This shaft drives a machine carriage through 3.175 mm balls rolling on a 20.4 mm circle at a right-hand 5 mm lead, with 2 kN of thrust either way, 7.5 kN in a crash, and up to 6 N m at the coupling. Measured from the floating end, a 9 mm wide bearing of 15 bore sits against a shoulder at 13 mm, held by a standard circlip; the fixed bearing's shoulder is at 240, followed by a 15 mm journal to 280, with an M15 x 1 locknut at its outer end, and a 12 mm coupling seat to 300. The nut uses the full length between shoulders, its ball returns reach in to radius 10.2 and carry ball centres across at radius 11.7, and rubber lips rub on the shaft; we make 5,000 a year without thread rolls.

With no rolls, the groove has to be chased on a lathe, so I turn the shaft from C45 bar, induction harden the track, polish it and grind the journals. The outside is 20 mm. That leaves 0.2 mm under the ball returns and 0.11 mm under a ball crossing the crest.

The groove is a Gothic arch with 1.67 mm flanks, which carries thrust both ways. Its root is 17.2 mm across, above the 15 mm journals, so the tool runs out freely past both shoulders. A 0.3 mm chamfer along the crest spares the rubber lips.

Both shoulders have a relief 14.6 across and 1.1 wide for the grinding wheel. The weakest section under thrust is the core of the locknut's thread, where a crash puts 7,500 / 149 = 50 MPa, which is low for this steel. The circlip groove is 14.3 by 1.1, with its inner wall 9 mm from the shoulder to suit the bearing. Centre holes at both ends carry the shaft for turning and grinding.

CAD program (CadQuery, mm):

```python
"""Screw shaft."""

from math import radians, sqrt, tan
import cadquery as cq

lead = 5  # the shaft's groove is chased and polished, not rolled; the nut's is lapped after hardening, not ground
track_r = 10.2  # circle of the balls' centres
arch_r = 1.67  # each flank's radius
arch_rise, arch_shift = 0.057, 0.046  # its centre's radial and axial offset: 0.04 of end play, contact at 48 degrees under thrust
screw_d, screw_length = 20, 300
crest_chamfer, end_chamfer, small_chamfer = 0.3, 1, 0.5
journal_d, float_length, fixed_length = 15, 13, 40  # BF15 (bearing 6002) and BK15 supports
circlip_d, circlip_width, bearing_width = 14.3, 1.1, 9  # DIN 471 groove for a shaft of 15
seat_d, seat_length = 12, 20  # for the coupling
undercut_d, undercut_width = 14.6, 1.1  # grinding relief at both shoulders
centre_d, pilot_d, pilot_depth = 4.25, 2, 4.5  # DIN 332 A centre holes
seat_z = screw_length - seat_length
shoulder_z = seat_z - fixed_length


def flank(side, r):
    """Half the groove's width at radius r; side is -1 in the shaft and 1 in the nut."""
    return sqrt(arch_r**2 - (side * (r - track_r) + arch_rise) ** 2) - arch_shift


def ball_groove(side, land_r, edge_chamfer, turns):
    """The groove that opens onto the land at land_r; turn k starts on +X at z = (k + 0.5) x lead."""
    root_r = track_r + side * (sqrt(arch_r**2 - arch_shift**2) - arch_rise)
    edge_r = land_r + side * edge_chamfer
    half = flank(side, edge_r)
    mouth_r, mouth = land_r - side * 0.2, half + edge_chamfer + 0.2 * bool(edge_chamfer)
    starts = [(0, 0, (k + 0.5) * lead) for k in turns]
    path = cq.Wire.assembleEdges(
        [cq.Wire.makeHelix(lead, lead, track_r, cq.Vector(*start)).Edges()[0] for start in starts]
    )
    return (
        cq.Workplane("XZ", origin=starts[0])
        .moveTo(root_r, 0)
        .radiusArc((edge_r, half), -side * arch_r)
        .lineTo(mouth_r, mouth)
        .lineTo(mouth_r, -mouth)
        .lineTo(edge_r, -half)
        .radiusArc((root_r, 0), -side * arch_r)
        .close()
        .sweep(path, isFrenet=True, transition="transformed")
    )


r, journal, seat = screw_d / 2, journal_d / 2, seat_d / 2
cone = (centre_d - pilot_d) / 2 / tan(radians(30))
centre_hole = [(centre_d / 2, 0), (pilot_d / 2, cone), (pilot_d / 2, pilot_depth - 0.6), (0, pilot_depth)]
circlip_z = float_length - bearing_width
outline = [
    *centre_hole[::-1],
    (journal - end_chamfer, 0),
    (journal, end_chamfer),
    (journal, circlip_z - circlip_width),
    (circlip_d / 2, circlip_z - circlip_width),
    (circlip_d / 2, circlip_z),
    (journal, circlip_z),
    (journal, float_length - undercut_width),
    (undercut_d / 2, float_length - undercut_width),
    (undercut_d / 2, float_length),
    (r - end_chamfer, float_length),
    (r, float_length + end_chamfer),
    (r, shoulder_z - end_chamfer),
    (r - end_chamfer, shoulder_z),
    (undercut_d / 2, shoulder_z),
    (undercut_d / 2, shoulder_z + undercut_width),
    (journal, shoulder_z + undercut_width),
    (journal, seat_z - small_chamfer),
    (journal - small_chamfer, seat_z),
    (seat, seat_z),
    (seat, screw_length - small_chamfer),
    (seat - small_chamfer, screw_length),
    *[(x, screw_length - deep) for x, deep in centre_hole],
]
shaft = cq.Workplane("XZ").polyline(outline).close().revolve(360, (0, 0, 0), (0, 1, 0))
shaft = shaft.cut(ball_groove(-1, r, crest_chamfer, range(float_length // lead - 1, shoulder_z // lead + 1)))

result = shaft
```
